The baffle separates a solvent bench's work space, and the electrical chamber above it, from the exhaust plenum behind. 40 a year.

Heights are from the floor, depths from the bench's foremost plane, x from its middle. Side plates stand 1,393 mm apart; the roof's underside is at 1,547.5 mm.

A removable slot panel, 1,387 × 388 mm, centred at 1,078 mm, lies against the baffle's front, 865 mm back. Its M4 screws are at x = ±662 mm, heights 998 and 1,158 mm. Shutters 1,290 mm long hang behind it, between 898 and 1,173 mm, and come out with it. Their studs reach 18.5 mm forward of the baffle.

The deck's top is at 880 mm, its rear edge 838 mm back, and it lifts straight up. It rests on a 25 × 25 × 3 mm angle fixed to the baffle, back at 840 mm, top at 855 mm. That line carries 550 N spread plus 500 N anywhere.

A gauge tap of 4.5 mm bore sits at x = 560, height 1,500 mm; an M5 earth stud at x = 650, height 1,370 mm.

Wall and deck support are one 1.5 mm sheet of 304, laser cut, bent twice, seam welded in place and passivated.

The wall stands from 880 mm to the roof. At deck level it steps 25 mm forward, flush with the deck. The deck's edge therefore passes the shutter studs with 8.5 mm to spare when it is lifted.

From the step a 90 mm web hangs down and carries the angle. The worst moment is 550 × 1.393 / 8 + 500 × 1.393 / 4 = 270 N·m. The web alone has 1.5 × 90² / 6 = 2,025 mm³ and would see 133 MPa, before the angle and step take their share.

The window is 1,300 × 370 mm. The shutters pass with 5 mm at each end, and the panel still laps it by 43 mm at the ends and 9 mm above and below. The four holes for its screws are 5.4 mm for pressed-in M4 nuts, because 1.5 mm of sheet holds only two threads. The tap and earth stud have plain holes.

CAD program (CadQuery, mm):

```python
"""Baffle. y = 0 is the wall's front face, 865 mm back; z = 0 is the deck's top, 880 mm from the floor."""

import cadquery as cq

WIDTH = 1397
HEIGHT = 1549
SHEET = 1.5
PLATE = 2
BEND_R = 2
CORNER_R = 5
FLANGE = 25
DECK_Z = 880
INNER = WIDTH - 2 * PLATE
ROOF_Z = HEIGHT - SHEET
CLINCH_HOLE = 5.4
SLOT_PANEL_Z = 1078
PLENUM_WINDOW = (1300, 370)
SLOT_PANEL_HOLES = [(x, SLOT_PANEL_Z + z) for x in (-662, 662) for z in (-80, 80)]
BAFFLE_WEB = 90
TAP_AT = (560, 1500)
EARTH_AT = (650, 1370)
STUB_BORE = 4.5

OUTER_R = BEND_R + SHEET

# Bent sheet that runs along x
part = (
    cq.Workplane("YZ")
    .moveTo(0, ROOF_Z - DECK_Z)
    .lineTo(0, BEND_R)
    .tangentArcPoint((-BEND_R, 0), relative=False)
    .lineTo(-FLANGE + OUTER_R, 0)
    .tangentArcPoint((-FLANGE, -OUTER_R), relative=False)
    .lineTo(-FLANGE, -BAFFLE_WEB)
    .lineTo(-FLANGE + SHEET, -BAFFLE_WEB)
    .lineTo(-FLANGE + SHEET, -OUTER_R)
    .tangentArcPoint((-FLANGE + OUTER_R, -SHEET), relative=False)
    .lineTo(-BEND_R, -SHEET)
    .tangentArcPoint((SHEET, BEND_R), relative=False)
    .lineTo(SHEET, ROOF_Z - DECK_Z)
    .close()
    .extrude(INNER / 2, both=True)
)

# Window and holes in the wall
front = cq.Workplane("XZ", origin=(0, 0, -DECK_Z))
window = (
    front.center(0, SLOT_PANEL_Z)
    .rect(*PLENUM_WINDOW)
    .extrude(-SHEET)
    .edges("|Y")
    .fillet(CORNER_R)
)
part = part.cut(window)
for places, d in ((SLOT_PANEL_HOLES, CLINCH_HOLE), ([TAP_AT], STUB_BORE), ([EARTH_AT], 5)):
    part = part.cut(front.pushPoints(places).circle(d / 2).extrude(-SHEET))

result = part
```
